Each wheel of our tracked robot turns on a fixed stub axle that stands out from a 2 mm aluminium side plate. There are fourteen to a robot, so 7,000 a year.

Measure from the plate's outer face. The plate has a 4.3 mm hole for an M4 x 8 screw from inside; at one position it is a slot 6 mm longer, and the axle is moved along it to tension the track. The wheel has two ball bearings of 4 mm bore and 3 mm width, with inner rings 5.4 mm across. The rings' outer ends lie 19 mm and 41.2 mm from the plate. The wheel must spin freely, stay on, and come off with a small hand tool. Nothing may reach further out than 55 mm.

The worst wheel load is 61 N across the axle, midway between the bearings. House dust and dry air.

Hexagon bar, 8 mm across flats, in stainless 303 gives a foot that a spanner can hold while the M4 screw is tightened. The foot is left 3 mm long and the rest is turned. The 303 grade cuts freely, which counts at 7,000 a year, and needs no coating on the journal.

The body is 6 mm across and ends in a 5 mm step, which touches only the bearing's 5.4 mm inner ring. The journal is 3.99 mm, for a sliding fit. It runs to 41.6 mm, 0.4 mm past the outer bearing, so an M2 screw and washer in the tip keep the wheel on without pinching it.

At the journal's shoulder the load bends with 61 x 11.1 = 677 N mm, or 109 MPa. Over the M4 thread, where the body's wall is only 1 mm, it is 61 x 27.1 / 17 = 97 MPa. Both are well under the steel's yield of about 200 MPa.

CAD program (build123d, mm):

```python
"""Axle."""

import math
from build123d import *

M2, M3, M4 = 2, 3, 4
PITCH = {M2: 0.4, M3: 0.5, M4: 0.7}
DRILL_POINT, TAP_ROOM = 118, 3  # degrees; pitches drilled beyond a blind thread
LEAD_IN = 0.3  # chamfer on shaft ends and mouths
DISC_T = 2
WHEEL_GAP = 17
BEARING_BORE = 4
BEARING_FLANGE_T = 0.6
AXLE_D, AXLE_BODY_L, AXLE_STEP_D, AXLE_STEP_L = 6, 19, 5, 0.6
AXLE_FOOT_AF, AXLE_FOOT_L = 8, 3
JOURNAL_PLAY = 0.01
END_FLOAT = 0.4
AXLE_M4_DEPTH, AXLE_M2_DEPTH = 7.5, 6.5
WHEEL_W = WHEEL_GAP + 2 * DISC_T
AXLE_L = AXLE_BODY_L + WHEEL_W + 2 * BEARING_FLANGE_T + END_FLOAT


def point_depth(d):
    return d / 2 / math.tan(math.radians(DRILL_POINT / 2))


def blind_hole(d, depth, drill, drilled):
    """(radius, depth) of a tapped or reamed hole, from the drill's point to the mouth."""
    return [(0, drilled + point_depth(drill)), (drill / 2, drilled), (drill / 2, depth), (d / 2, depth), (d / 2, LEAD_IN), (d / 2 + LEAD_IN, 0)]


def blind_thread(d, depth):
    return blind_hole(d, depth, d - PITCH[d], depth + TAP_ROOM * PITCH[d])


def from_tip(hole, tip):
    return [(r, tip - z) for r, z in reversed(hole)]


def axle_profile():
    """(radius, z) from the side plate to the tip."""
    c, body, journal, tip = LEAD_IN, AXLE_D / 2, (BEARING_BORE - JOURNAL_PLAY) / 2, AXLE_L
    step = AXLE_BODY_L - AXLE_STEP_L  # the step bears on the inner ring only
    flats, corners = AXLE_FOOT_AF / 2, AXLE_FOOT_AF / math.sqrt(3) + 0.1
    bevel = (corners - flats) * math.tan(math.radians(30))
    foot = [(flats - 0.1, 0), (corners, bevel), (corners, AXLE_FOOT_L - bevel), (flats - 0.1, AXLE_FOOT_L)]
    return [*foot, (body, AXLE_FOOT_L), (body, step - c), (body - c, step), (AXLE_STEP_D / 2, step), (AXLE_STEP_D / 2, AXLE_BODY_L), (journal, AXLE_BODY_L), (journal, tip - c), (journal - c, tip)]


def hexagon(across_flats):
    return RegularPolygon(across_flats / 2, 6, major_radius=False)


with BuildPart() as axle:
    with BuildSketch(Plane.XZ):
        Polygon(*blind_thread(M4, AXLE_M4_DEPTH), *axle_profile(), *from_tip(blind_thread(M2, AXLE_M2_DEPTH), AXLE_L), align=None)
    revolve(axis=Axis.Z)
    with BuildSketch():
        hexagon(AXLE_FOOT_AF)
    extrude(amount=AXLE_L, mode=Mode.INTERSECT)

result = axle.part
```
